Under a window robot's body turns a disc with suction inside it. Air must not leak in through the gap between body and disc.

Radii from the disc's axis, heights from the body's underside, in mm:

- Body: flat underside, with a round rib of outer radius 43.04 and height 1.5 to locate the seal.
- Disc: smooth ABS land 2.5 below the underside, flat from radius 43 to 49.4.
- Pressure: up to 3 kPa lower inside than outside.
- Motion: 20 rpm, both ways, greased.
- Drag: no more than about 0.1 N m.
- Surroundings: water and dirt from the glass.
- Quantity: 120,000 a year.

A face seal squeezed across the whole gap would drag too much, so this one touches with a thin lip. The heel is 2 mm wide and 1.6 mm high. It slips over the rib with 0.06 mm to spare and is glued to the underside.

From the heel a lip 0.85 mm thick slopes outward and down to a radius of 48.6 mm, still on the flat land. Free, it would reach 0.5 mm below the land, so it always bears lightly. Because it points outward, the outside air presses it shut; pointing inward, it would be lifted.

NBR suits the grease. It is pressed in a shut mould that parts at the lip's upper edge, so that no flash lies on the edge that seals. The drag remains to be tested.

The part in build123d (millimetres):

```python
"""Rotary seal, on the disc's axis. Z is measured from the glass toward the body, whose underside is at UNDER_Z."""

from functools import cache
from build123d import *

UNDER_Z = 23.5
DISC_TOP_Z = 21
HEEL_R, HEEL_H, LIP_R, LIP_T, LIP_BEND = (43.1, 45.1), 1.6, 48.6, 0.8, 0.5  # rotary seal: its greased lip is reckoned to press with about 3 N and to drag under 0.1 N m


def spun(profile):
    """A solid of revolution about z. A third number at a corner rounds it."""
    with BuildSketch(Plane.XZ) as section:
        Polygon(*(corner[:2] for corner in profile), align=None)
        for r, z, *radius in profile:
            if radius:
                fillet(section.vertices().sort_by_distance((r, z, 0))[0], radius[0])
    return Solid.revolve(section.sketch.faces()[0], 360, Axis.Z)


@cache
def make_rotary_seal():
    (bore, heel), root, tip = HEEL_R, UNDER_Z - HEEL_H, DISC_TOP_Z - LIP_BEND
    with BuildPart() as seal:  # the lip points outward, so that the vacuum shuts it
        add(spun([(bore, UNDER_Z), (bore, root), (heel - 0.3, root), (LIP_R - 0.3, tip), (LIP_R, tip + LIP_T), (heel, root + LIP_T), (heel, UNDER_Z)]))
    return seal.part


result = make_rotary_seal()
```
